This part joins the piston rod of an air cylinder to the boom that it raises. Distances are from the axis of the hinge pin.

- Hinge pin: 25 mm, held in two lugs whose inner faces are 50 mm apart.
- Bearings: two flanged bronze bushes, 30 mm outside and 20 mm long, with flanges 38 mm across and 2 mm thick, one from each side.
- Piston rod: M27 × 2, at right angles to the pin. The thread's tip stands 30 mm from the pin's axis and its shoulder 72 mm. A 13.5 mm locknut must fit in front of the shoulder.
- Boom: flat underside 52 mm from the pin's axis.
- Load: a push of up to 15.4 kN, while the joint rocks by about 4°.
- Dusty, outdoor work. Yearly need: 300.

Between the lugs there are 50 mm, and the bush flanges take 4 mm of that. A body 44 mm wide leaves 2 mm of play for paint and tolerance. It is milled from C45 bar and zinc plated.

The 30 mm bore runs straight through, so both bushes line up, with 4 mm between them for grease. Their pressure is 15.4 kN / (2 × 20 × 25 mm²), about 15 MPa. The body is 45 mm high, which leaves 7.5 mm of steel beside the bore, and its end is rounded about the pin, well clear of the boom.

The shank ends 58 mm from the pin, so the locknut just fits before the rod's shoulder. The rod engages by 28 mm, a little over its diameter. The thread is 32 mm deep so that the rod never bottoms. Its 25 mm core hole is 37 mm deep and must be milled flat at the bottom, so that 6 mm of steel remains between it and the bore. Drilled to that depth, the 118° point would reach 7.5 mm further and break into the bore.

The model, in build123d:

```python
"""Rod eye."""

from build123d import *

BUSH_D = 30
ROD_EYE, ROD_EYE_W, ROD_EYE_L, ROD_EYE_TAP = 45, 44, 58, 32  # for the ISO 15552 rod thread
LIFT_THREAD = (27, 2)

with BuildPart() as eye:
    with BuildSketch(Plane.XY.offset(-ROD_EYE_W / 2)):
        Circle(ROD_EYE / 2)
        Rectangle(ROD_EYE_L, ROD_EYE, align=(Align.MAX, Align.CENTER))
    extrude(amount=ROD_EYE_W)
    Hole(BUSH_D / 2)
    with Locations(Plane.ZY.offset(ROD_EYE_L)):
        CounterBoreHole((LIFT_THREAD[0] - LIFT_THREAD[1]) / 2, LIFT_THREAD[0] / 2, ROD_EYE_TAP, ROD_EYE_TAP + 5)  # M27 x 2, the ISO 15552 rod thread

result = eye.part
```
